Rear half of a pool cleaner's right track gearbox, 30,000 a year. Positions: x from the cleaner's middle, y rearward, z from the floor.

- Front half: meets at y −4. 2.9 mm screws at (x, z) 115, 132; 148, 132; 121, 67. 5.4 x 1.2 mm spigots at the first and last.
- 21 mm bearings: input, along x at y −4, z 112, x 103.7 to 108.7; cross shaft, along y at x 122, z 112, y 34.7 to 39.7. A third sits in the chassis on the input's line, x 96.3 to 101.3; the case's nose takes its outward thrust.
- 4 mm spindle at x 123.1, z 90.8, headed at y 42.6, held here. 4 mm cam shaft at x 142, z 87.5, turning, ending at y 37. Their 29.6 mm gears reach y 33.6.
- Rocker: fixed 4 mm pin along x from 128.5, y 0, z 67. Its 21.4 mm barrel leaves outward at z 112, y 4 at most, and may go 0.15 mm further.
- Mounts: 3.5 mm screws on bosses at x 143, y 45, z 78.5 and x 96.5, y 17.5, z 108.5; a plate lies above the second at z 112.

The track pulls 40 N at x 187. Runs flooded.

Gear centres have to stay true in water for years, so the case is PBT-GF30, stiff and with little water uptake. Walls are 2.2 mm.

The bearing seats face the joint, so one core forms them; only the rocker pin's hole runs across the draw and needs a side pin. The cross shaft's bearing is a light press, 0.04 mm, in a 20.96 mm pocket; the input bearing lies in a half seat and is trapped as the halves close. Even the screw slots in the two mounting tabs open along the mould's draw.

The spindle presses into a boss 8.8 mm long with a 3.96 mm bore. The cam shaft turns in a 4.2 mm blind one.

One spigot socket is round and the other an upright slot, so the halves locate without fighting over tolerances.

The track pulls 44 mm outside the foot screw. With the inner tab 46.5 mm from the foot, that tab sees only 40 × 44 / 46.5 = 38 N.

A small post stops the rocker's barrel after 0.15 mm of overtravel, before its gear can bottom in its mate.

CAD program (build123d, mm):

```python
"""Right rear case."""

import functools
import math
from build123d import *

CUT = Mode.SUBTRACT
WALL, DRAFT = 3.5, 1
LINE_Y, LINE_Z = -4, 112
BEARING_W = 5
SEAT_R = 10.48
BEVEL_TEETH = 16
BEVEL_SEAT, MITRE_SEAT = 16.3, 13.3  # from the cone's apex to the bearing
SPIGOT_D, SPIGOT_H = 5.4, 1.2  # round the screws that join two halves
SOCKET_D, SOCKET_DEPTH, SOCKET_SLOT = SPIGOT_D + 0.05, SPIGOT_H + 0.2, 6
SCRUBBER_X = 80
ARM_SCREWS = [(52, 21.5), (52, -21.5), (96.5, 21.5), (96.5, -21.5)]
CROSS_X, THROW, PIVOT_Z = 122, 4, 67
MODULE, FIRST_TEETH, WHEEL_TEETH, PINION_TEETH = 0.8, 18, 35, 13
LEVEL, GEAR_W, STACK_Y, SPINDLE_D = 3, 2.4, 16.2, 4
SPINDLE_WAY, CAM_WAY = -87, -10


def polar(r, angle, at=(0, 0)):
    return (at[0] + r * math.cos(math.radians(angle)), at[1] + r * math.sin(math.radians(angle)))


SPINDLE = polar(MODULE * (FIRST_TEETH + WHEEL_TEETH) / 2, SPINDLE_WAY, (CROSS_X, LINE_Z))
CAM = polar(MODULE * (PINION_TEETH + WHEEL_TEETH) / 2, CAM_WAY, SPINDLE)
CAM_RIM = (10, 12.6)
SETTING_R, SETTING_D = 7, 2.5  # the hole for the pin that times the cams
ROCKER_WAIST = 10.7
OVERTRAVEL = 0.15
REAR_SEAT = 34.7
CASE_WALL = 2.2
PIVOT_ROOM = (134.5, 157.9)
PIVOT_PIN_X = 128.5
CAM_SHAFT = 60
CAM_SHAFT_Y = -23
CAM_FLOAT = 0.1
SPINDLE_Y = 42.6
ROCKER_ARM = CAM[0] + sum(CAM_RIM) / 2
CASE_ROOM = [(110.1, 126.5, 2), (110.1, 100.2), (106.9, 95.5), (106.5, 73.5, 15), (PIVOT_ROOM[0], 70.8), (PIVOT_ROOM[0], 61, 1.5), (PIVOT_ROOM[1], 61, 1.5), (PIVOT_ROOM[1], 126.5, 3)]
STACK_ROOM = [(110.4, 126, 11), (110.4, 100.1), (107.2, 95.4), (107, 74.2, 15), (157.6, 71.3, 15.4), (157.6, 101, 14), (134.5, 126, 9)]
CASE_NOSE, CASE_FLOOR = SCRUBBER_X + BEVEL_SEAT + BEARING_W + 0.1, STACK_Y + GEAR_W + 0.3
CASE_EARS, EAR_D = [(115, 132), (148, 132), (121, 67)], (7.4, 8.4)
CASE_SPIGOTS = CASE_EARS[::2]
FOOT_X, FOOT_Y, FOOT_Z = 143, (-31, 45), 78.5
ROCKER_PIN = (4, 32)


def outline(points, plane=Plane.XY):
    """A face from its corners: (u, v), or (u, v, radius)."""
    if sum(a[0] * b[1] - a[1] * b[0] for a, b in zip(points, [*points[1:], points[0]])) < 0:
        points = points[::-1]
    face = Face(Wire.make_polygon([p[:2] for p in points]))
    for p in points:
        if len(p) > 2:
            face = face.fillet_2d(p[2], [face.vertices().sort_by_distance((*p[:2], 0))[0]])
    return plane * face


def profile(points):
    """A half section (radius, z), to revolve about Z."""
    return outline(points, Plane.XZ)


def oblong(u0, u1, v0, v1, plane=Plane.XY, r=0):
    return outline([(u, v, r) if r else (u, v) for u, v in ((u0, v0), (u1, v0), (u1, v1), (u0, v1))], plane)


def at_x(x):
    return Plane.YZ.offset(x)


def at_y(y):
    """The plane (x, z) at y; it looks toward -y."""
    return Plane.XZ.offset(-y)


def at_z(z):
    return Plane.XY.offset(z)


def peg(at, way, d, length, draft=0.5):
    """A pin, boss or hole that narrows from its root by the draft."""
    plane = Plane(at, z_dir=way)
    return Solid.make_cone(d / 2, d / 2 - length * math.tan(math.radians(draft)), length, plane) if draft else Solid.make_cylinder(d / 2, length, plane)


def arch(points, angle=180):
    """A half section (x, radius) turned about X, from +y over the top; a negative angle goes underneath."""
    return Solid.revolve(outline(points), abs(angle), Axis.X if angle > 0 else Axis((0, 0, 0), (-1, 0, 0)))


def spigot(at, way):
    """A ring round a screw, with a lead-in; it locates one half of a housing in the other."""
    r = SPIGOT_D / 2
    return Plane(at, z_dir=way) * Solid.revolve(profile([(1.6, 0), (r, 0), (r, SPIGOT_H - 0.3), (r - 0.3, SPIGOT_H), (1.6, SPIGOT_H)]), 360, Axis.Z)


def spigot_socket(at, way):
    return peg(at, way, SOCKET_D, SOCKET_DEPTH, 0)


def case_body(rear, wall):
    """A gearbox half, solid, grown from its room by a wall. The halves meet on the input shaft's axis."""
    way = 1 if rear else -1
    rooms = [(CASE_ROOM, LINE_Y, way * (CASE_FLOOR + wall)), (STACK_ROOM, 10, REAR_SEAT + wall)][:1 + rear]
    shells = [Solid.extrude_taper(Face(outline(room, at_y(y)).outer_wire().offset_2d(wall)) if wall else outline(room, at_y(y)), (0, floor - y, 0), 0.7) for room, y, floor in rooms]
    if wall:
        end = REAR_SEAT + BEARING_W if rear else THROW + MITRE_SEAT + BEARING_W
        shells.append(peg((CROSS_X, way * (end + 1 + wall), LINE_Z), (0, -way, 0), 25.2, 7, -DRAFT))
    return shells[0].fuse(*shells[1:]) if shells[1:] else shells[0]


def case_openings(rear):
    """The seat for the input gear's bearing, with a lip on each side, and the way out for the rocker's barrel."""
    way, seat, r = 1 if rear else -1, CROSS_X - MITRE_SEAT, ROCKER_WAIST + 0.6
    bore = [(CASE_NOSE - 3, 0), (CASE_NOSE - 3, 8.4), (seat - BEARING_W - 0.15, 8.4), (seat - BEARING_W - 0.1, SEAT_R), (seat + 0.05, SEAT_R), (seat + 0.1, 8.4), (seat + 4, 8.4), (seat + 4, 0)]
    window = [(LINE_Y - way * 5, LINE_Z - r - 0.3), (way * (THROW + r), LINE_Z - r, r - 0.5), (way * (THROW + r), LINE_Z + r, r - 0.5), (LINE_Y - way * 5, LINE_Z + r + 0.3)]
    return [Pos(0, LINE_Y, LINE_Z) * arch(bore, 360), Solid.extrude(outline(window, at_x(PIVOT_ROOM[1] - 2)), (8, 0, 0))]


def case_tab(x0, x1, z, root, screw):
    """A flat lug from y = root out past a screw at (x, y); its slot opens the way that the mould does."""
    x, y = screw
    way = math.copysign(1, y - root)
    tab = Solid.make_loft([oblong(x0 - g, x1 + g, z - g, z + WALL + g, at_y(v)).outer_wire() for v, g in ((root, 0.009 * (abs(y - root) - 3)), (y + 5 * way, -0.07))])
    return tab.cut(Solid.extrude(outline([(x - 2, y - 2 * way, 1.9), (x + 2, y - 2 * way, 1.9), (x + 2.2, y + 6 * way), (x - 2.2, y + 6 * way)], at_z(z - 1)), (0, 0, WALL + 2)))


def arm_room():
    """What the case's lugs leave free round the chassis' bearing."""
    return Solid.extrude(oblong(CASE_NOSE - 15, CASE_NOSE, LINE_Y - 16.5, LINE_Y + 16.5, at_z(LINE_Z - 5)), (0, 0, 7))


def pivot_hole():
    return peg((PIVOT_PIN_X, 0, PIVOT_Z), (1, 0, 0), ROCKER_PIN[0] - 0.04, 2 * ROCKER_PIN[1], 0)


def case_sockets():
    """A round socket and an upright slot in the rear half take the front half's two spigots."""
    (x, z), (u, v) = CASE_SPIGOTS
    slot = oblong(u - SOCKET_D / 2, u + SOCKET_D / 2, v - SOCKET_SLOT / 2, v + SOCKET_SLOT / 2, at_y(LINE_Y), 2.5)
    return [spigot_socket((x, LINE_Y, z), (0, 1, 0)), Solid.extrude(slot, (0, SOCKET_DEPTH, 0))]


def spindle_post(d):
    """It reaches across from the front half, carries the spindle's tip and keeps the gears on it."""
    return peg((SPINDLE[0], STACK_Y - 0.6, SPINDLE[1]), (0, -1, 0), d, STACK_Y - 0.6 + CASE_FLOOR + CASE_WALL, -0.55)


@functools.cache
def case(rear):
    """One half of the right gearbox. Its nose holds the input gear's bearing, and so pilots the box on the input shaft;
    a lug under the plate and a foot on its boss, 46 mm apart, take the track's moment."""
    way = 1 if rear else -1
    end = REAR_SEAT + BEARING_W if rear else THROW + MITRE_SEAT + BEARING_W
    arm_x, arm_y = ARM_SCREWS[2]
    with BuildPart() as half:
        add(case_body(rear, CASE_WALL))
        add(Pos(0, LINE_Y, LINE_Z) * Rot(-90 * way, 0, 0) * arch([(CASE_NOSE - 0.1, 0), (CASE_NOSE + 0.05, 12.7), (CASE_NOSE + 8, 12.7), (CASE_NOSE + 8, 0)]))
        for x, z in CASE_EARS:
            r, above = EAR_D[rear] / 2, z > LINE_Z
            add(Solid.extrude_taper(oblong(x - r, x + r, z - r - 3 * above, z + r + 3 * (not above), at_y(LINE_Y), r - 0.1), (0, way * (WALL if rear else 9.5), 0), 0.7))
        add(case_tab(FOOT_X - 6, FOOT_X + 6, FOOT_Z, way * 10, (FOOT_X, FOOT_Y[rear])))
        add(case_tab(arm_x - 5, CASE_NOSE + 9.5, LINE_Z - WALL, LINE_Y + way * 10, (arm_x, LINE_Y + way * arm_y)).cut(arm_room()))
        if rear:
            add(Solid.extrude_taper(oblong(PIVOT_PIN_X - 1.8, PIVOT_ROOM[0] - 1, PIVOT_Z - 4, PIVOT_Z + 4, at_y(LINE_Y)), (0, 4.2 - LINE_Y, 0), DRAFT))
        add(case_body(rear, 0), mode=CUT)
        mouth = end - (BEARING_W if rear else 4.3)
        add(peg((CROSS_X, way * (end + 1), LINE_Z), (0, -way, 0), 24.6, end + 1 - mouth, 0.5))
        seat = [(0, end + 1), (8.5, end + 1), (8.5, end + 0.05), (SEAT_R, end + 0.05), (SEAT_R, mouth + 0.4), (SEAT_R + 0.4, mouth), (0, mouth)]
        add(Plane((CROSS_X, 0, LINE_Z), z_dir=(0, way, 0)) * Solid.revolve(profile(seat), 360, Axis.Z), mode=CUT)
        stop = CASE_FLOOR + 0.7  # it keeps the rocker's gear from bottoming in its mate
        add(peg((ROCKER_ARM, way * stop, LINE_Z), (0, -way, 0), 4.4, stop - THROW - ROCKER_WAIST - OVERTRAVEL, DRAFT))
        if rear:
            gears, floor = STACK_Y + 5 * LEVEL + GEAR_W + 0.2, REAR_SEAT + 1
            add([peg((SPINDLE[0], floor, SPINDLE[1]), (0, -1, 0), 9, floor - gears), peg((SPINDLE[0], floor, SPINDLE[1]), (0, 1, 0), 9, SPINDLE_Y - floor)])
            add([peg((SPINDLE[0], SPINDLE_Y, SPINDLE[1]), (0, -1, 0), SPINDLE_D - 0.04, 12, 0), peg((SPINDLE[0], SPINDLE_Y, SPINDLE[1]), (0, -1, 0), SPINDLE_D + 0.7, 0.5, 45)], mode=CUT)
            add([peg((CAM[0], floor, CAM[1]), (0, -1, 0), 8, floor - gears + LEVEL), peg((CAM[0], floor, CAM[1]), (0, 1, 0), 9, 3.6)])
            add([peg((CAM[0], CAM_SHAFT_Y + CAM_SHAFT + CAM_FLOAT, CAM[1]), (0, -1, 0), SPINDLE_D + 0.2, 9, 0), peg((CAM[0], gears - LEVEL, CAM[1]), (0, 1, 0), SPINDLE_D + 1, 0.5, 45)], mode=CUT)
            add([pivot_hole(), *case_sockets(), *(peg((x, LINE_Y, z), (0, 1, 0), 3.2, WALL, 0) for x, z in CASE_EARS)], mode=CUT)
        else:
            pad = -STACK_Y - GEAR_W - CAM_FLOAT  # the cam's thrust face
            add([peg((CAM[0], pad, CAM[1]), (0, -1, 0), 9, pad - CAM_SHAFT_Y + 2.3), spindle_post(8)])
            add([peg((CAM[0], CAM_SHAFT_Y - 0.3, CAM[1]), (0, 1, 0), SPINDLE_D + 0.2, 6, 0), peg((CAM[0], pad, CAM[1]), (0, -1, 0), SPINDLE_D + 1, 0.5, 45), spindle_post(SPINDLE_D + 0.15)], mode=CUT)
            x, z = polar(SETTING_R, 180 + TRAIN[5], CAM)
            add([peg((x, -CASE_FLOOR, z), (0, -1, 0), SETTING_D, CASE_WALL, 0), *(peg((x, LINE_Y, z), (0, -1, 0), 2.35, 7.5) for x, z in CASE_EARS)], mode=CUT)
            add([spigot((x, LINE_Y, z), (0, 1, 0)) for x, z in CASE_SPIGOTS])
        add(case_openings(rear), mode=CUT)
    return half.part


def meshed(driver, phase, teeth, follower, others):
    """Where a tooth of the follower points, in degrees from +x toward +z."""
    way = math.degrees(math.atan2(follower[1] - driver[1], follower[0] - driver[0]))
    return (way + 180 + 180 / others - (phase - way) * teeth / others + 180 / others) % (360 / others) - 180 / others


HALF_TOOTH = 180 / BEVEL_TEETH
TRAIN = [meshed((CROSS_X, LINE_Z), HALF_TOOTH, FIRST_TEETH, SPINDLE, WHEEL_TEETH)]
for stage in range(5):
    TRAIN.append(meshed((SPINDLE, CAM)[stage % 2], TRAIN[-1], PINION_TEETH, (CAM, SPINDLE)[stage % 2], WHEEL_TEETH))

result = case(True)
```
